This wall of a 6.8 kg combat robot holds one drive gearbox and the inner bearing of its wheel; three are needed a year. With x outboard from the robot's middle, y forward from the wheel axis and z up from the ground (axis at z 37.5), it meets:
the gearbox face at x 132 (pilot 22 × 2.5, four M3 on a 28 circle at 45°); a 14 × 16 × 10 bush with a 22 × 1 flange, outside which the wheel starts at x 145.3; the floor at z 13, with M5 screws at x 138, y −19 and 57.5; a cross plate at y 40 to 50 that passes beneath up to z 27, and butts on the inner side with an M5 at z 36; a plastic rib at x 144, with M5 and M6 bolts at y 58, z 47.5 and 32.5; a lithium battery in foam against the inner face, from y 52 forward and z 15 to 54, where no bolt may stand out; a lid at z 69, with an M3 at y 57 and an upright 3.9 mm screw as peg at y 27.5; and a tail pad at y −26, with an M5 at z 31.75.
A landing puts 1.7 kN on the bush, and the gearbox reacts 4.8 N m.

Thickness comes from the bore: a 3 mm recess for the gearbox pilot plus 9 mm for the bush's barrel makes 12 mm. That also leaves 3.5 mm beside each M5 thread in the edges. I mill it from 6061 plate, with inside corners of at least 2.6 mm radius so that a 5 mm cutter can turn in them.

The gearbox torque puts 4.8 / (4 × 0.014) = 86 N on each M3 screw, which is little. Their heads sink into 4 mm pockets, because the wheel runs only 1.3 mm away. A notch with 0.05 mm of play each side straddles the cross plate and locates the rail fore and aft; it rises to z 30.5 to clear the plate's fillet. Height alone doesn't do that at its two upper corners: their rounding starts at z 27.9, but the plate's 2.6 mm fillet reaches z 29.6, and would hold the rail 0.3 mm off the plate. So a 1 mm chamfer runs round the notch on the gearbox side, and clears the fillet's top by 0.5 mm in the corners.

The lid's peg is a thread-forming screw driven upward into a 7 mm thick ear. An 8 mm hole from the foot lets screw and driver through. Two windows save mass.

The model, in CadQuery:

```python
"""Gearbox rail right. X is the brief's y, Y is its z, and Z runs outboard from the gearbox face at its x 132."""

import math
import cadquery as cq

LEAD_IN = 0.5
PITCH = {3: 0.5, 4: 0.7, 5: 0.8, 6: 1, 8: 1.25}  # ISO metric coarse
CLEARANCE = {3: 3.4, 4: 4.5, 5: 5.5, 6: 6.6, 8: 9}
JIG_POINT = 118  # HSS drills on the drill press
WHEEL_D = 75  # the tyre's full height
WHEEL_Z = WHEEL_D / 2
DECK_Z = 13  # top of the floor plate
TOP_Z = 69  # top of the rails
TAIL_Y = -26
RAIL_T = 12
GEAR_FOOT_Y = (-19, 57.5)
BULKHEAD_Y, BULKHEAD_T = 40, 10  # ties inner rail, gearbox rail and outer bracket together
BEAM_TOP = 27
BEAM_PLAY = 0.05
BEAM_CHAMFER = 1  # on the gearbox side; without it the notch's upper corners would sit on the bulkhead's fillet
BULKHEAD_SCREW_Z = (19, 36)
GEAR_FRONT, GEAR_TOP, GEAR_SLOPE_Y = 65, 56.5, -15
EAR_Y, EAR_Z = 21, 62  # the gearbox rail's ear, under the lid
EAR_SCREW_Y, EAR_WAY_D = 27.5, 8  # this screw's end is the peg that holds the lid's tail in place; it goes in through the rail's foot
EAR_PILOT = 3.6  # for an ST3.9 thread-forming screw in solid aluminium
GEAR_THROAT_Y, GEAR_SILL = (17, 34), 46
GEAR_WINDOWS = (((40, 43, 3), (50, 43, 3), (50, 64, 3), (40, 64, 3)), ((-12, 16.5, 2.6), (20, 16.5, 2.6), (20, 22.5, 2.6), (-12, 22.5, 2.6)))
RAIL_PAD_Z = (16, 47.5)
LID_SCREW_Y = (57, 121)  # the first is in this rail; the second lies ahead of it
STRETCH_BOLT, RIB_BOLT = (58, 47.5), (58, 32.5)
BOLT_POCKET = (9.5, 6.2)
GEAR_PILOT, GEAR_PCD = (22, 2.5), 28  # face of a 36 mm planetary gearbox: pilot, four M3
GEAR_PILOT_DEPTH = GEAR_PILOT[1] + 0.5
GEAR_SCREW_POCKET = (6, 4)
BUSH = (14, 16, 10)


def plain(at, along, d, depth):
    return at, along, d, depth, False, 0, 0


def tapped_through(at, along, size, depth):
    return at, along, size - PITCH[size], depth, False, size, depth


def tapped_blind(at, along, size, length):
    return at, along, size - PITCH[size], length + 3 * PITCH[size], True, size, length


def point_length(d, angle=JIG_POINT):
    return d / 2 / math.tan(math.radians(angle / 2))


def drill(part, holes):
    """Cuts the holes into the part."""
    for at, along, d, depth, blind, thread, thread_depth in holes:
        mouth = cq.Workplane(cq.Plane(origin=at, normal=along))
        part = part.cut(mouth.circle(d / 2).extrude(depth))
        if thread:
            part = part.cut(mouth.circle(thread / 2).extrude(thread_depth))
        if blind:
            end = cq.Vector(*at) + cq.Vector(*along) * depth
            part = part.cut(cq.Solid.makeCone(d / 2, 0, point_length(d), end, cq.Vector(*along)))
    return part


def seat(part, at, along, d, depth, lead_in=LEAD_IN):
    """Cuts a flat-bottomed round seat with a chamfered mouth."""
    part = part.cut(cq.Workplane(cq.Plane(origin=at, normal=along)).circle(d / 2).extrude(depth))
    if lead_in:
        part = part.cut(cq.Solid.makeCone(d / 2 + lead_in, d / 2, lead_in, cq.Vector(*at), cq.Vector(*along)))
    return part


def outline(thickness, *corners):
    """A plate through corners, rounded where they have a radius."""
    plate = cq.Workplane("XY").polyline([corner[:2] for corner in corners]).close().extrude(thickness)
    for x, y, radius in (corner for corner in corners if len(corner) == 3):
        plate = plate.edges(cq.selectors.NearestToPointSelector((x, y, thickness / 2))).fillet(radius)
    return plate


def circle_of(pcd, count, start=0):
    turns = [math.radians(start + 360 * k / count) for k in range(count)]
    return [(pcd / 2 * math.cos(turn), pcd / 2 * math.sin(turn)) for turn in turns]


def cross_holes(places, size, thickness):
    return [plain((*at, thickness), (0, 0, -1), CLEARANCE[size], thickness) for at in places]


def cross_taps(places, size, thickness):
    return [tapped_through((*at, thickness), (0, 0, -1), size, thickness) for at in places]


def foot_taps(places, thickness, length=10.5):
    return [tapped_blind((y, DECK_Z, thickness / 2), (0, 1, 0), 5, length) for y in places]


BULKHEAD_MID_Y = BULKHEAD_Y + BULKHEAD_T / 2
BULKHEAD_SCREWS = [(BULKHEAD_MID_Y, z) for z in BULKHEAD_SCREW_Z]
GEAR_SCREWS = [(y, WHEEL_Z + z) for y, z in circle_of(GEAR_PCD, 4, 45)]
GEAR_RAIL_HOLES = [*cross_holes(GEAR_SCREWS, 3, RAIL_T), *cross_holes([STRETCH_BOLT, BULKHEAD_SCREWS[1]], 5, RAIL_T), *cross_taps([RIB_BOLT], 6, RAIL_T)]
GEAR_RAIL_FEET = foot_taps(GEAR_FOOT_Y, RAIL_T)
GEAR_RAIL_EDGE_HOLES = [
    tapped_blind((TAIL_Y, sum(RAIL_PAD_Z) / 2, RAIL_T / 2), (1, 0, 0), 5, 9),
    plain((EAR_SCREW_Y, TOP_Z, RAIL_T / 2), (0, -1, 0), EAR_PILOT, TOP_Z - EAR_Z),
    plain((EAR_SCREW_Y, DECK_Z, RAIL_T / 2), (0, 1, 0), EAR_WAY_D, GEAR_SILL - DECK_Z + 2),
    tapped_blind((LID_SCREW_Y[0], TOP_Z, RAIL_T / 2), (0, -1, 0), 3, 7.5),
]
BEAM_SEAT_Y = (BULKHEAD_Y - BEAM_PLAY, BULKHEAD_Y + BULKHEAD_T + BEAM_PLAY)
BEAM_ARCH = BEAM_TOP + 3.5


def gearbox_rail_plate():
    (rear, front), (back, throat), arch = BEAM_SEAT_Y, GEAR_THROAT_Y, BEAM_ARCH
    plate = outline(RAIL_T, (TAIL_Y, DECK_Z), (rear, DECK_Z), (rear, arch, 2.6), (front, arch, 2.6), (front, DECK_Z), (GEAR_FRONT, DECK_Z), (GEAR_FRONT, TOP_Z, 4),
                    (EAR_Y, TOP_Z, 1), (EAR_Y, EAR_Z, 1), (throat, EAR_Z, 2.6), (throat, GEAR_SILL, 2.6), (back + 3, GEAR_SILL, 3), (back - 4, GEAR_TOP, 4),
                    (GEAR_SLOPE_Y, GEAR_TOP), (TAIL_Y, RAIL_PAD_Z[1]))
    for window in GEAR_WINDOWS:
        plate = plate.cut(outline(RAIL_T, *window))
    return plate


rail = gearbox_rail_plate()
rail = rail.edges(cq.selectors.NearestToPointSelector((BULKHEAD_MID_Y, BEAM_ARCH, 0))).chamfer(BEAM_CHAMFER)  # from the notch's top edge it runs on round the corners and down the sides
rail = seat(rail, (0, WHEEL_Z, 0), (0, 0, 1), GEAR_PILOT[0], GEAR_PILOT_DEPTH)
rail = seat(rail, (0, WHEEL_Z, RAIL_T), (0, 0, -1), BUSH[1], RAIL_T)
rail = seat(rail, (*STRETCH_BOLT, 0), (0, 0, 1), *BOLT_POCKET, 0)
for at in GEAR_SCREWS:
    rail = seat(rail, (*at, RAIL_T), (0, 0, -1), *GEAR_SCREW_POCKET, 0)
rail = drill(rail, [*GEAR_RAIL_HOLES, *GEAR_RAIL_FEET, *GEAR_RAIL_EDGE_HOLES])

result = rail
```
